Each stand of a raised robot track rests on six feet, and I need the plate that joins stand to floor. Take the outer side of the stand's bottom tube as x = 0, outward positive, with y along the tube. The tube is 130 mm square and is welded down onto your plate. Two 10 mm gussets, 85 mm long, are welded on top at y = ±52. Underneath lies a loose floor pad, x from −5 to 95 and y ±50. It has a 24 mm hole for the site's anchor at x 62, y −20; the anchor's washer is 44 mm wide. An M16 levelling screw with a locknut, 24 mm across flats, must bear on the pad and be reached from above. The worst foot carries 20 kN on that screw. The hall has coolant mist. We use 1,200 a year.

The plate has to pass 20 kN from a screw outside the tube into the tube. I place the screw at x 40, y 20: close to the tube for a short lever, and diagonally across from the anchor, so that nut and washer leave about 10 mm between them for a spanner.

I take 15 mm S235. At the tube's side the bare plate sees 20,000 × 40 / (140 × 15² / 6) = 152 MPa, before the gussets help. The thickness also gives the M16 thread nearly one diameter of length.

The outline is 135 × 140 mm. It reaches 40 mm under the tube for the weld and 95 mm out, which leaves 21 mm of steel beyond the anchor hole. The 140 mm width puts both gussets on the plate with 13 mm outside them for a weld. The two outer corners are rounded to 12 mm, because people walk past.

A laser cuts outline and anchor hole; the M16 hole is drilled and tapped. Tumbling breaks the edges before painting.

CAD program (CadQuery, mm):

```python
"""Foot plate."""

import cadquery as cq

FOOT_OUT, FOOT_UNDER, FOOT_W, FOOT_T, FOOT_R = 95, 40, 140, 15, 12
ANCHOR_D, ANCHOR_AT, LEVEL_AT, LEVEL_SCREW = 24, (62, -20), (40, 20), (16, 30)  # anchors and grout belong to the site


def lug_plate(t=FOOT_T):
    """The foot's plate before its holes; x = 0 is the tube's outer side."""
    return (
        cq.Workplane("XY")
        .center((FOOT_OUT - FOOT_UNDER) / 2, 0)
        .rect(FOOT_OUT + FOOT_UNDER, FOOT_W)
        .extrude(t)
        .edges("|Z and >X")
        .fillet(FOOT_R)
    )


anchor_hole = cq.Workplane("XY").pushPoints([ANCHOR_AT]).circle(ANCHOR_D / 2).extrude(FOOT_T)
level_hole = cq.Workplane("XY").pushPoints([LEVEL_AT]).circle(LEVEL_SCREW[0] / 2).extrude(FOOT_T)

result = lug_plate().cut(anchor_hole).cut(level_hole)
```
